- Passes the charging current, 2 A at 29.3 V, from a turning axle to a fixed lead inside a mower's tub.
- Datum: the screw's axis on a flat plastic seat.
- Screw: 2.9 mm tapping screw.
- Two ribs flank the seat, 10.4 mm apart and 1.5 mm high.
- Axle: horizontal, its axis 13 mm above the seat. It ends in a 3 mm flat nose, 8 mm outward of the screw.
- Battery fence: 5.9 mm inward of the screw.
- The lead is soldered on, inward of the screw.
- The axle turns at 32 rpm for hours at a time, and contact must survive small end play.
- Dry, but humid.
- 6,000 a year.

One bent leaf can be terminal and spring at once. Phosphor bronze conducts, solders and springs, and a laser cuts the blank without a die.

The strip is 0.38 mm thick and 10 mm wide, so the ribs keep it from turning under its single screw. The foot is 12.5 mm long, with room for the solder joint behind the screw and a gap to the fence. The upright leg is 17 mm high, 4 mm past the axle's axis.

It is shown as fitted, square. The bend is made 4 degrees short of that, so the axle pushes the leg back by about 0.8 mm at 11.6 mm above the bend. The bend flexes too, and so does the foot, which is free to lift over the 4 mm between the screw's head and the bend. This gives roughly 3 N and 150 MPa, which soft strip would barely bear and spring temper bears with ease. Because the leaf touches the nose on the axis, it rubs at only about 5 mm/s. It will still wear in time; changing it takes one screw and one solder joint.

CAD program (CadQuery, mm):

```python
"""Charge contact. A leaf that bears on the end of a rear axle; its y points outward from the mower's middle plane.
The screw's axis is at x = 0, y = 64.5, and the seat at z = 0."""

import cadquery as cq

REAR_AXLE_START = 72.5
CONTACT_T = 0.38
CONTACT_W = 10
CONTACT_BEND_R = 1
CONTACT_H = 17
CONTACT_SCREW_Y = 64.5
CONTACT_HEEL = 60
CONTACT_HOLE = 3.2

t, r, face = CONTACT_T, CONTACT_BEND_R, REAR_AXLE_START
leaf = (
    cq.Workplane("YZ")
    .moveTo(CONTACT_HEEL, 0)
    .lineTo(face - t - r, 0)
    .tangentArcPoint((face, t + r), relative=False)
    .lineTo(face, CONTACT_H)
    .lineTo(face - t, CONTACT_H)
    .lineTo(face - t, t + r)
    .tangentArcPoint((face - t - r, t), relative=False)
    .lineTo(CONTACT_HEEL, t)
    .close()
    .extrude(CONTACT_W / 2, both=True)
)
screw_hole = cq.Workplane("XY").moveTo(0, CONTACT_SCREW_Y).circle(CONTACT_HOLE / 2).extrude(t)

result = leaf.cut(screw_hole)
```
